The rod wanted here links the steering crank of a small delivery robot to one front wheel's knuckle, and must let a fitter set the wheel's toe without taking anything apart. Its two ball joints are 263 mm apart, centre to centre. Both have M10 shanks, right-handed at the knuckle and left-handed at the crank. Each shank ends 45 mm from its ball's centre, and a 5 mm lock nut takes up the space from 20 to 25 mm. A clutch limits the crank to 60 N m. At full lock the lever shrinks to 24 mm, so the rod sees up to 2.5 kN, in push or pull. It hangs under the robot in spray and grit. Two go on each of 100 robots a year.

Opposite threads turn the rod into its own adjuster: one turn changes the length by 3 mm. That calls for spanner flats, so I start from 16 mm hexagon bar, which has them along its whole length, saw it to 213 mm and tap both ends.

In 6061-T6 the weakest section is the wall round a thread: 222 - 79 = 143 mm², which 2.5 kN loads to 17 MPa. Buckling over 263 mm would take about 39 kN. The shanks enter by 20 mm, twice their diameter, which suits threads in aluminium. The holes are 28 mm deep, so a shank can be screwed further in without touching bottom.

The model, in CadQuery:

```python
"""Tie rod."""

import math

import cadquery as cq

AXLE_Z = 200
PIVOT_X = 80
ARM_LENGTH = 175
KING_X = PIVOT_X + ARM_LENGTH
STUD_FACE = 17
SHANK_FACE = 25
ROD_SHANK = 10
STEER_ARM = (22, -62)
STEER_ARM_T = 14
CRANK_Y = 143
CRANK_BALL = (16, 50)
CRANK_Z = AXLE_Z - STEER_ARM_T / 2
TIE_Z = CRANK_Z - STUD_FACE
TIE_ENDS = (
    cq.Vector(CRANK_BALL[0], CRANK_Y - CRANK_BALL[1], TIE_Z),
    cq.Vector(KING_X + STEER_ARM[0], -STEER_ARM[1], TIE_Z),
)

TIE_LENGTH = (TIE_ENDS[1] - TIE_ENDS[0]).Length - 2 * SHANK_FACE
length = TIE_LENGTH
d = ROD_SHANK
deep = 28

bar = (
    cq.Workplane("XY")
    .polygon(6, 2 * 8 / math.cos(math.pi / 6))
    .extrude(length)
    .faces(">Z").workplane()
    .hole(d, deep)
    .faces("<Z").workplane()
    .hole(d, deep)
)

result = bar
```
